An open mains converter stands over an earthed steel floor, with rectified mains, up to 340 V, on its solder side. A loose strand or a long solder tail must not bridge the gap, so something insulating has to lie on the floor.

Measured from the point under the converter's centre, x across and y along:
- the converter is 50.8 x 101.6 mm, its underside 8.8 mm above the floor;
- four standoffs, 5.4 mm in diameter, stand at (±22.25, ±47.65);
- a pillar on a 7 mm washer stands at (-31, 34.5);
- a nut 7.9 mm across lies at (-2, -58.5);
- a box begins at y 54.5.

It must be flame-rated V0 and bear a warm, closed case. 300 a year, with cheap tooling only.

Polycarbonate film, 0.5 mm thick, is ample for 340 V, is available in V0 and leaves 8.3 mm of air under the converter. A steel-rule die cuts outline and holes in one stroke and costs little.

The sheet should reach past the converter all round, so that a strand hanging off its edge still meets film. At 60 x 108 mm it does so by 4.6 mm at the sides and 3.2 mm at the ends. The length can hardly grow: the nut and the box each leave about 0.5 mm.

Holes of 6 mm drop over the 5.4 mm standoffs without lining up by force. The pillar's washer would sit on the left edge, so a notch 3 mm deep and 10 mm long goes round it. There the sheet reaches only 1.6 mm past the converter, but this is the converter's 24 V end, away from the mains. Outer corners have a 2 mm radius, which the bent steel rule can follow.

CAD program (build123d, mm):

```python
"""Insulating sheet."""

from build123d import *

BOARD_R = 2
PSU_AT = (-38, 68.5)
PSU_PITCH = (44.5, 95.3)
FILM_SIZE, FILM_T, FILM_HOLE = (60, 108), 0.5, 6
PILLAR_STUDS = [(x, 103) for x in (-69, -2)]
FILM_NOTCH, FILM_NOTCH_Y = (3, 10), PILLAR_STUDS[0][1] - PSU_AT[1]  # round the left pillar, at the converter's 24 V end
CUT = Mode.SUBTRACT

with BuildPart() as film:
    with BuildSketch():
        RectangleRounded(*FILM_SIZE, BOARD_R)
        with GridLocations(*PSU_PITCH, 2, 2):
            Circle(FILM_HOLE / 2, mode=CUT)
        with Locations((-FILM_SIZE[0] / 2, FILM_NOTCH_Y)):
            RectangleRounded(2 * FILM_NOTCH[0], FILM_NOTCH[1], BOARD_R, mode=CUT)
    extrude(amount=FILM_T)

result = film.part
```
